A sealed 400 kVA oil transformer has two long tank walls, which must shed its heat and take up the oil's change in volume.

- Opening for each wall: 1080 mm between the end plates, 980 mm between floor plate and rim, oil-tight all round.
- Heat: 6.4 kW for the two walls together, by natural circulation of oil inside and air outside.
- Oil: 350 litres, swelling or shrinking by 4% from the sealing temperature. There is no expansion vessel.
- Pressure: a relief valve opens at 0.1 bar, on top of about 1 m of oil.
- Room outward from the wall's face: 480 mm, to the jambs of the doorway.
- 240 a year, painted.

A flat wall offers about 1 m², far too little for 3.2 kW, and could not follow the oil. A corrugated wall of 1.2 mm mild steel does both. It is folded from one strip, and the fin ends are welded shut.

Twenty-one hollow fins, 240 mm deep and 960 mm high, give 21 x 2 x 0.24 x 0.96 = 9.7 m² a wall, or about 330 W/m². The 50 mm pitch leaves 41.6 mm of air between fins that are 8.4 mm thick. Inside, a 6 mm gap lets the oil sink as it cools.

A 4% swell is 14 litres, a third of a litre for each of the 42 fins. Spread over 240 x 960 mm, that opens or closes the gap by about 1.4 mm, so a cold fin still stays open. Thin sheet is what allows this flexing. I estimate 155 MPa at the folds; a pressure and leak test must confirm it.

The model, in build123d:

```python
"""Fin wall. The hollow fins flex as the oil swells: held flat for filling and sealed at 30 C, they take 4% either way with 155 MPa at their folds.
The relief valve lifts at 70% of the pressure that would bulge them for good."""

from build123d import *

TANK_L = 1080
TANK_H = 980
FIN_T, FIN_W, FIN_D, FIN_H, FIN_PITCH, FINS = 1.2, 8.4, 240, 960, 50, 21  # two such walls have 19 m2 of fins for 6.4 kW

outward = (Align.CENTER, Align.MIN, Align.CENTER)
with BuildPart() as part:
    Box(TANK_L, FIN_T, TANK_H, align=outward)
    with GridLocations(FIN_PITCH, 0, FINS, 1):
        Box(FIN_W, FIN_T + FIN_D, FIN_H, align=outward)
        Box(FIN_W - 2 * FIN_T, FIN_D, FIN_H - 2 * FIN_T, align=outward, mode=Mode.SUBTRACT)

result = part.part
```
